A micro servo turns a robot's steering through two push rods, and its plastic cross horn is too short to reach them. Design the arm that lies on the horn. From the servo's axis, the horn has an M2 centre screw and four M1.6 screws at 7 mm radius, a quarter turn apart, and its arms reach 9.5 mm. The rods' ball joints hang below the arm on M3 screws, 29 mm to each side, with the ball's middle 4 mm under the arm. The servo stalls at 0.3 N·m and swings up to about 23 degrees each way, with small corrections many times a second. 600 arms a year are wanted.

If one rod takes the whole stall torque, it pulls with 0.3/0.029 = 10 N. The arm therefore needs little strength, but it should be light, because the servo keeps reversing it. A flat bar of 2 mm aluminium 5052 does this, laser-cut and tumbled.

It is 68 mm long and 10 mm wide. At the outer horn screw, 22 mm from the ball, the moment is about 230 N·mm and the stress in the plane of the bar some 7 MPa. A cross-piece, 21 x 11 mm, covers the horn's other two arms, so all four small screws share the torque round the centre screw.

The holes are plain clearance holes: 2.4 mm in the centre, 1.8 mm for the horn screws and 3.2 mm for the ball joints. The ends are rounded with 4 mm corners.

The model, in build123d:

```python
"""Servo bar."""

from build123d import *

M2_CLEAR = 2.4
M16_CLEAR = 1.8
SHEET = 2
HORN_HOLE_R = 7
SERVO_ARM, SERVO_BAR_W, SERVO_BAR_CROSS, SERVO_BAR_CROSS_W = 29, 10, 21, 11
BOARD_HOLE = 3.2


def round_corners(sketch, corners):
    """Rounds the vertex nearest to each (x, y, radius)."""
    for x, y, r in corners:
        if r:
            fillet(sketch.vertices().sort_by_distance((x, y, 0))[0], r)


with BuildPart() as bar:
    with BuildSketch() as flat:
        RectangleRounded(SERVO_BAR_W, 2 * SERVO_ARM + SERVO_BAR_W, 4)
        RectangleRounded(SERVO_BAR_CROSS, SERVO_BAR_CROSS_W, 4.5)
        round_corners(flat, [(s * SERVO_BAR_W / 2, t * SERVO_BAR_CROSS_W / 2, 0.8) for s in (-1, 1) for t in (-1, 1)])
        Circle(M2_CLEAR / 2, mode=Mode.SUBTRACT)
        with PolarLocations(HORN_HOLE_R, 4):
            Circle(M16_CLEAR / 2, mode=Mode.SUBTRACT)
        with GridLocations(0, 2 * SERVO_ARM, 1, 2):
            Circle(BOARD_HOLE / 2, mode=Mode.SUBTRACT)
    extrude(amount=SHEET)

result = bar.part
```
